Two spur gears in a robot's wrist run in grease behind a flat steel cover, 8 mm thick. The joint between cover and casting must be sealed.

Coordinates in mm from the upper gear's axis, x sideways, z up:
- Cover and casting share an outline with corners at (±38, 63), (±60, 24), (±60, -118) and (±46, -153), rounded 14, 60, 60 and 2.
- Gear rooms: two bores of 104, at (0, 0) and (0, -96), which run into each other.
- Six M5 screws: (±34, 50), (±49, -48), (±38, -144).
- The gears end 4 below the joint, their two shafts 1 below it.
- No pressure, 0 to 45 °C outside, oil mist.
- It is renewed whenever the cover comes off; 1,500 a year for production.

Both faces are flat and the grease is not under pressure, so a thin flat gasket will do. NBR withstands grease and oil mist.

I take 0.5 mm sheet, which the screws squeeze to about 0.4.

The outer edge follows the cover. The window follows the two gear rooms to within about 2 mm, so the shaft ends have free space and no flap hangs in the grease. Where the bores meet, the rubber reaches in from both sides to about 24 mm from the middle and backs up the screws there.

The narrowest land is 5 mm, below the lower gear; beside the gears it is 8 mm. The screw holes are 5.5 mm and also hold the gasket in place during fitting. A steel-rule die cuts outline, window and holes in one stroke.

CAD program (CadQuery, mm):

```python
"""Wrist gasket, lying flat: the origin and x are the brief's, its z runs along y here, and the thickness along z."""

import cadquery as cq

HAND = 215
CLEAR = {3: 3.4, 4: 4.5, 5: 5.5, 6: 6.6, 8: 9, 10: 11, 12: 13.5, 16: 17.5, 20: 22}
WRIST_OUTPUT = 48
WRIST_MODULE = 2
SIDE_TEETH = 48
LAY_Z = -WRIST_MODULE * SIDE_TEETH
TOOL_THICK = 14
J6_SEAT = TOOL_THICK + WRIST_OUTPUT - HAND
CASE_PLAN = [(38, 63, 14), (60, 24, 60), (60, -118, 60), (46, J6_SEAT, 2), (-46, J6_SEAT, 2), (-60, -118, 60), (-60, 24, 60), (-38, 63, 14)]
CASE_SCREWS = [(way * x, z) for way in (-1, 1) for x, z in ((34, 50), (49, -48), (38, -144))]
COVER_GASKET = 0.5


def outline(corners, thick):
    """A polygon plate with round corners; the third number on a corner is its own radius."""
    plate = cq.Workplane("XY").polyline([corner[:2] for corner in corners]).close().extrude(thick)
    for x, y, radius in corners:
        plate = plate.edges(cq.selectors.NearestToPointSelector((x, y, thick / 2))).fillet(radius)
    return plate


def gasket(edge, window, screws, d, thick):
    holes = cq.Workplane("XY").pushPoints(screws).circle(d / 2).extrude(thick)
    return outline(edge, thick).cut(outline(window, thick)).cut(holes)


GASKET_WINDOW = [(52, 52, 51), (52, -23, 40), (22, LAY_Z / 2, 4), (52, LAY_Z + 23, 40), (52, LAY_Z - 52, 51)]
WRIST_GASKET = (CASE_PLAN, [*GASKET_WINDOW, *((-x, z, r) for x, z, r in GASKET_WINDOW[::-1])], CASE_SCREWS, CLEAR[5], COVER_GASKET)

result = gasket(*WRIST_GASKET)
```
